The motor that lifts a laser cutting head stands upright over its ball screw. This part holds the motor on the end of a machined base.

Datum: the screw's axis and the base's top end (mm).
- The base's end is a surface from 1 to 35 behind the axis, with a channel 66 wide and 24 deep in its front. M6 threads at 10 and 26 behind, 50 either side.
- Motor: 60 square flange, pilot 50, four M5 screws on a 70 circle coming from above, shaft 30 long, 1.8 kg.
- A coupling, 32 across, ends 3 below the base's top. The motor's shaft must reach at least 15 into it.
- A moving mast passes 39 ahead of the axis.
- Peak torque 3.8 N m; sideways acceleration 0.8 g.
- Motor and screw must be in line, and stay so when the motor is changed.
- 200 a year.

The shaft sets the thickness. Of its 30 mm, 3 are lost between base and coupling and 15 must lie in the coupling, which leaves 12 mm for the plate. That also gives the motor's M5 screws 9 mm of thread.

The plate is 70 x 124 mm. Its rear edge is flush with the base, and its front edge stays 4 mm from the passing mast. Four M6 screws, 50 mm either side of the axis, stand clear of the motor's flange, so the plate stays put when the motor comes off.

A 50 mm bore takes the motor's pilot and lets the shaft through. The fixing screws have clearance, so at assembly the bore is first lined up with the screw. Two 4 mm dowel holes are then reamed through plate and base together, which fixes the position for good.

Torque and weight are small; position is what matters. Hence 6061 plate, milled in one clamping and anodised.

The part in build123d (millimetres):

```python
"""Z motor plate. The origin is on the screw's axis in the plate's top face, 12 above the base's end; x points to the rear and z up."""

import math
from dataclasses import dataclass, replace
from build123d import *

UP = (0, 0, 1)
BOTH = (-1, 1)
CUT = Mode.SUBTRACT
CORNER = 3  # corner radius of milled plates
LEAD_IN = 0.5
Z_MOTOR_PILOT = 50
Z_MOTOR_PCD = 70
MOTOR_PLATE = (70, 124, 12)
Z_DOWEL_D = 4
Z_DOWELS = [(18, y) for y in (-40, 40)]
PITCH = {3: 0.5, 4: 0.7, 5: 0.8, 6: 1, 8: 1.25, 10: 1.5, 24: 3}
CLEARANCE = {3: 3.4, 4: 4.5, 5: 5.5, 6: 6.6, 8: 9, 10: 11, 24: 26}
COUNTERBORE = {4: 8, 5: 10, 6: 11, 8: 14}
CAP = "ISO4762"
BUTTON = "ISO7380"
SUNK = "ISO10642"
SCREW_KINDS = {CAP: "Cap", BUTTON: "Button", SUNK: "Countersunk"}


@dataclass(frozen=True)
class Screws:
    """A pattern of like screws. Each seat is under a head, its z toward the head; grip is from there to the tapped face.
    Screws and dowels on rails, racks and all that moves are set in threadlocker."""
    norm: str
    d: int
    length: int
    grip: float
    seats: tuple

    def on(self, *frames):
        return replace(self, seats=tuple(frame * seat for frame in frames for seat in self.seats))

    def seen_from(self, frame):
        return self.on(frame.inverse())

    @property
    def name(self):
        return f"{SCREW_KINDS[self.norm]} screw M{self.d}x{self.length}"


def facing(point, way, across=None):
    return Plane(point, x_dir=across, z_dir=way).location


def screws(norm, d, length, grip, way, points):
    return Screws(norm, d, length, grip, tuple(facing(p, way) for p in points))


def mirrored(norm, d, length, grip, way, points):
    """A pattern on the far side, and its mirror image on the near side."""
    return Screws(norm, d, length, grip, tuple(facing((x, s * y, z), (way[0], s * way[1], way[2])) for s in BOTH for x, y, z in points))


def corners(across_x, across_y, z):
    return [(i * across_x / 2, j * across_y / 2, z) for i in BOTH for j in BOTH]


def bolt_circle(pcd, z):
    return corners(pcd / math.sqrt(2), pcd / math.sqrt(2), z)


MOTOR_PLATE_SCREWS = mirrored(CAP, 6, 25, MOTOR_PLATE[2], UP, [(x, 50, 0) for x in (10, 26)])
Z_MOTOR_SCREWS = screws(CAP, 5, 16, 7, UP, bolt_circle(Z_MOTOR_PCD, 7))


def span(width, middle=0):
    return middle - width / 2, middle + width / 2


def rod(d, z0, z1, at=(Location(),), mode=Mode.ADD):
    """A cylinder along the z of each place."""
    with Locations(*(place * Pos(0, 0, (z0 + z1) / 2) for place in at)):
        Cylinder(d / 2, abs(z1 - z0), mode=mode)


def bore(d, z0, z1, at=(Location(),)):
    rod(d, z0, z1, at, CUT)


def slab(x, y, z, radius=CORNER, at=Location(), mode=Mode.ADD):
    """A plate with round corners."""
    with BuildSketch(Plane(at * Pos(sum(x) / 2, sum(y) / 2, z[0]))) as sketch:
        RectangleRounded(x[1] - x[0], y[1] - y[0], radius)
    extrude(sketch.sketch, amount=z[1] - z[0], mode=mode)


def turned(points, mode=Mode.ADD):
    """A profile (r, z) revolved about z."""
    with BuildSketch(Plane.XZ) as sketch:
        Polygon(*points, align=None)
    revolve(sketch.sketch, Axis.Z, mode=mode)


def seat_bore(d, mouth, floor):
    """A fitting bore with a lead-in at its mouth."""
    inward = math.copysign(LEAD_IN, floor - mouth)
    turned([(0, mouth), (d / 2 + LEAD_IN, mouth), (d / 2, mouth + inward), (d / 2, floor), (0, floor)], CUT)


def clearance(*patterns, sunk=0):
    """Clearance holes, counterbored by sunk above the heads' seats."""
    for p in patterns:
        bore(CLEARANCE[p.d], 0.5, -p.grip - 0.5, p.seats)
        if sunk:
            bore(COUNTERBORE[p.d], 0, sunk, p.seats)


def tap_drill(d):
    return round(d - PITCH[d], 1)


def thread_depth(pattern):
    return math.ceil(pattern.length - pattern.grip + 1.5 * PITCH[pattern.d])


def tapped(*patterns, through=0):
    """Tapped holes: through a wall of that thickness, or blind with the tap drill running on."""
    for p in patterns:
        if through:
            bore(p.d, 0.5 - p.grip, -p.grip - through, p.seats)
            continue
        core, end = tap_drill(p.d) / 2, -p.grip - thread_depth(p)
        floor = end - 2 * PITCH[p.d]
        with BuildPart(mode=Mode.PRIVATE) as hole:
            turned([(0, -p.grip), (p.d / 2, -p.grip), (p.d / 2, end), (core, end), (core, floor), (0, floor - core / math.tan(math.radians(59)))])
        with Locations(*p.seats):
            add(hole.part, mode=CUT)


with BuildPart() as plate:
    slab(span(MOTOR_PLATE[0]), span(MOTOR_PLATE[1]), (-MOTOR_PLATE[2], 0))
    seat_bore(Z_MOTOR_PILOT, 0, -MOTOR_PLATE[2])  # 60 mm servo flange
    clearance(MOTOR_PLATE_SCREWS)
    bore(Z_DOWEL_D, -MOTOR_PLATE[2], 0, [Pos(*p) for p in Z_DOWELS])
    tapped(Z_MOTOR_SCREWS, through=MOTOR_PLATE[2])

result = plate.part
```
